When a robot's lower arm is lowered too far over the rear of its own base, its front edge comes down on the top edge of a cast connector box; this part sits on the arm and takes that contact at hand-guided speed, about 3 J. The arm offers a cast pad 48 mm wide and 66 mm long with two M8 threads on its centre line, 16 mm to either side of the middle, and the box's edge lands across the pad, or part of its width, about 4 mm from the middle. Nothing metal may stand proud of the surface that is struck; oil mist and brushing dust are about, and 1,500 are needed a year.

The blow is small but comes on an edge, so the part needs a tough elastic material and solid depth where the edge lands. A block of TPU, 44 x 60 x 10 mm, covers most of the pad. If it gives 3 mm, the mean force is 3 J / 0.003 m = 1 kN.

Two 9 mm holes take the M8 screws. Their 15 mm counterbores are 6 mm deep and leave 4 mm of TPU under the heads. A button head 4.4 mm high then lies 1.6 mm below the surface. Between the counterbores 17 mm of full-depth material remain, and the edge lands inside that band.

The shape is a plain block with two stepped holes, so it is sawn from sheet and drilled. A mould would add cost and nothing to the function.

CAD program (build123d, mm):

```python
"""Arm damper."""

import math
from itertools import pairwise
from typing import NamedTuple
from build123d import *

class Holes(NamedTuple):
    """Like holes, entered from a side; spots are the two other coordinates."""
    side: str
    at: float
    spots: list
    d: float
    depth: float
    thread: float = 0  # tapped length; d is then the thread's size
    seat: tuple = ()  # spot face or counterbore above the mouth: diameter, height
    reamed: bool = False


class Bore(NamedTuple):
    """A stepped seat with a lead-in: (diameter, depth) for each step."""
    side: str
    at: float
    spots: list
    steps: list
    seat: tuple = ()  # the face round it: diameter, height


class Pocket(NamedTuple):
    side: str
    at: float
    spots: list
    size: tuple
    corner: float
    depth: float
    turn: float = 0


PITCH = {3: 0.5, 4: 0.7, 5: 0.8, 6: 1, 8: 1.25, 10: 1.5, 12: 1.75, 14: 2, 16: 2, 24: 3}
CLEARANCE = {3: 3.4, 4: 4.5, 5: 5.5, 6: 6.6, 8: 9, 10: 11, 12: 13.5, 16: 17.5}


def grid(us, vs):
    return [(u, v) for u in us for v in vs]


def box(x0, x1, y0, y1, r=0):
    return [(x, y, r) if r else (x, y) for x, y in ((x0, y0), (x1, y0), (x1, y1), (x0, y1))]


LEAD_IN = 0.8
ARM_DAMPER = (44, 60, 10)
DAMPER_HOLES = Holes("+Z", 4, grid((0,), (-16, 16)), CLEARANCE[8], 4, seat=(15, ARM_DAMPER[2] - 4))


def corners(points):
    """Each corner (x, y) or (x, y, radius) of a closed outline as (start, middle, end, centre) of its arc."""
    for k, corner in enumerate(points):
        p, a, b = (Vector(*q[:2]) for q in (corner, points[k - 1], points[(k + 1) % len(points)]))
        if len(corner) < 3:
            yield p, p, p, None
            continue
        u, v = (a - p).normalized(), (b - p).normalized()
        half, inward = math.acos(u.dot(v)) / 2, (u + v).normalized()
        centre = p + inward * (corner[2] / math.sin(half))
        yield p + u * (corner[2] / math.tan(half)), centre - inward * corner[2], p + v * (corner[2] / math.tan(half)), centre


def outline(points, plane=Plane.XY):
    """A sketch of straight lines and rounded corners."""
    arcs, edges = list(corners(points)), []
    for (start, middle, end, centre), following in zip(arcs, arcs[1:] + arcs[:1]):
        if centre is not None:
            edges.append(Edge.make_three_point_arc(start, middle, end))
        if (following[0] - end).length > 1e-6:
            edges.append(Edge.make_line(end, following[0]))
    face = Face(Wire(edges))
    return plane * (face if face.normal_at().Z > 0 else -face)


def spun(points, plane=Plane.XY):
    """A half section (radius, height), revolved about the plane's normal."""
    return plane * Solid.revolve(outline(points, Plane.XZ), 360, Axis.Z)


def across(side, at=0, spot=(0, 0)):
    """The work plane that looks toward side ("+X" ... "-Z"); spot gives the other two coordinates."""
    origin, normal, k = list(spot), [0, 0, 0], "XYZ".index(side[1])
    origin.insert(k, at)
    normal[k] = 1 if side[0] == "+" else -1
    return Plane(origin, x_dir=(0, 1, 0) if k == 0 else (1, 0, 0), z_dir=normal)


def prism(points, start, end, axis="Z"):
    """An outline in the two other coordinates, extruded along an axis."""
    way = across("+" + axis).z_dir
    sketch = outline(points, {"X": Plane.YZ, "Y": Plane.XZ, "Z": Plane.XY}[axis])
    return Solid.extrude(sketch.moved(Location(way * start)), way * (end - start))


def mouths(feature, lift=0):
    """Where a feature's holes begin, or what lies so far above them."""
    return [across(feature.side, feature.at, spot).offset(lift).location for spot in feature.spots]


def cutter(feature):
    """What one feature takes away: its hole or pocket below z = 0, and the seat round a hole's mouth above it."""
    if isinstance(feature, Pocket):
        u, v = feature.size
        return prism(box(-u / 2, u / 2, -v / 2, v / 2, feature.corner), -feature.depth, 1).rotate(Axis.Z, feature.turn)
    if isinstance(feature, Bore):
        steps, lead = feature.steps, LEAD_IN
    elif 0 < feature.thread < feature.depth:
        steps, lead = [(feature.d, feature.thread), (feature.d - PITCH[feature.d], feature.depth)], 0
    else:
        steps, lead = [(feature.d, feature.depth)], 0
    r = steps[0][0] / 2
    wide, high = feature.seat or (2 * (r + lead), 0.5)
    points = [(0, high), (wide / 2, high)] + [(wide / 2, 0)] * bool(feature.seat) + [(r + lead, 0)] * bool(lead or feature.seat) + [(r, -lead)] * bool(lead)
    for (d, depth), (following, _) in pairwise([*steps, (0, 0)]):
        points += [(d / 2, -depth), (following / 2, -depth)]
    return spun(points)


def cut(*features):
    """Machines holes, seats and pockets into the part that is being built."""
    for feature in features:
        with Locations(*mouths(feature)):
            add(cutter(feature), mode=Mode.SUBTRACT)


def centred(size, at=(0, 0), r=0):
    return box(at[0] - size[0] / 2, at[0] + size[0] / 2, at[1] - size[1] / 2, at[1] + size[1] / 2, r)


size = ARM_DAMPER
holes = DAMPER_HOLES

with BuildPart() as block:
    extrude(outline(centred(size)), size[2])
    cut(holes)

result = block.part
```
